Background: the table of a benchtop robot runs fore and aft on two rails, driven by a belt. One part must carry the whole drive, so that it can be built and tensioned on the bench. Datum: x = 0 in the middle, y = 0 at the machine's rear face.

- Rails: steel, 15 x 15 x 580 mm, centred at x = ±58, y = 320, M4 screws at 60 mm. They must lie parallel.
- Supports below: y = 137 and 520, M5 threads at x = ±34.
- Motor: 57 mm square, upright through the part at y = 65. Its plate has M4 screws at x = ±12, 34.5 mm before and behind.
- Belt idler: M4 screws at x = 0, y = 559 and 575.
- End blocks: on top at y = 19 and 621, 12 thick, M5 threads from below at x = ±10 and ±30.
- Home sensor: M3 at x = 19, y = 589.5 and 608.5.
- Moving load 213 N; 300 a year.

Everything in the drive refers to the rails, so all seats belong on one plate. It is 150 mm wide, 614 mm long and 12 mm thick, milled from 6061-T6.

Two ridges 3 mm high stand along the inner sides of the rails, cut in the same set-up as the seats. The fitter pushes each rail against its ridge and tightens it, so the rails come out parallel without a gauge.

A 60 mm square window lets the motor hang through. Two more, 76 mm wide, lighten the plate between the supports. Solid bridges stay at y = 137 and 520 for the M5 screws, whose heads are sunk.

Between supports 383 mm apart, the two aluminium strips beside the windows, with their ridges, would sag 0.29 mm under 213 N. The bolted steel rails add about twice the plate's own stiffness, which brings it to about 0.1 mm.

The end blocks are screwed from below through plain holes, and motor plate, idler and sensor have threads in the plate.

The model, in CadQuery:

```python
"""Bed."""

import cadquery as cq


def both(size, about=0):
    return about - size, about + size


def grid(xs, ys, about=0):
    """Every point with one of these x and y, the y taken from about."""
    return [(x, about + y) for x in xs for y in ys]


def row(count, pitch, about=0):
    return [about + (k - (count - 1) / 2) * pitch for k in range(count)]


CLEAR = {3: 3.4, 4: 4.5, 5: 5.5, 6: 6.6, 8: 9.0}
COUNTERBORE = {3: 6.5, 4: 8.0, 5: 9.5}
SINK = {3: 3.4, 4: 4.4, 5: 5.4}
DEPTH = 640
CROSS_Y = (137, 520)
BED_T = 12
BED_W = 150
BED_SCREW_X = both(34)
END_Y, END_T, END_SCREW_X = (19, DEPTH - 19), 12, row(4, 20)
MOTOR_WINDOW = 60
MOTOR_PLATE_SCREWS = (both(34.5), both(12))
SLIDER_SCREWS = (-17, -33)
JACK_REACH = 35
SENSOR_SIDE = 19
SENSOR_SCREWS = both(9.5)
Y_TRAVEL = 400
Y_MOTOR, Y_IDLER = 65, END_Y[1] + END_T / 2 - JACK_REACH
Y_RAIL_X = both(58)
Y_RAIL_L = 580
Y_RAIL_HOLES = row(10, 60)
SADDLE_W = 160
Y_HOME = (DEPTH + Y_TRAVEL + SADDLE_W) / 2 - 1


def window(width, y, r):
    """A cutter through the bed, with its upright edges rounded."""
    return (
        cq.Workplane("XY")
        .moveTo(0, (y[0] + y[1]) / 2)
        .rect(width, y[1] - y[0])
        .extrude(BED_T)
        .edges("|Z")
        .fillet(r)
    )


shoulder = (45, Y_RAIL_X[1] - 7.5)

# drawn on the top face of the bed
bed = (
    cq.Workplane("XY", origin=(0, 0, BED_T))
    .moveTo(0, DEPTH / 2)
    .rect(BED_W, END_Y[1] - END_Y[0] + END_T)
    .extrude(-BED_T)
    .edges("|Z")
    .fillet(2)
    # shoulders for the rails
    .pushPoints(grid(both(sum(shoulder) / 2), [DEPTH / 2]))
    .rect(shoulder[1] - shoulder[0], Y_RAIL_L)
    .extrude(3)
)

bed = bed.cut(window(MOTOR_WINDOW, both(MOTOR_WINDOW / 2, Y_MOTOR), 7.5))
for span in ((155, 310), (330, 500)):
    bed = bed.cut(window(76, span, 10))

result = (
    bed.pushPoints(grid(Y_RAIL_X, Y_RAIL_HOLES, DEPTH / 2))
    .hole(4)
    .pushPoints(grid(*MOTOR_PLATE_SCREWS[::-1], Y_MOTOR) + grid([0], SLIDER_SCREWS, Y_IDLER))
    .hole(4)
    .pushPoints(grid([SENSOR_SIDE], SENSOR_SCREWS, Y_HOME))
    .hole(3)
    .pushPoints(grid(END_SCREW_X, END_Y))
    .hole(CLEAR[5])
    .pushPoints(grid(BED_SCREW_X, CROSS_Y))
    .cboreHole(CLEAR[5], COUNTERBORE[5], SINK[5])
)
```
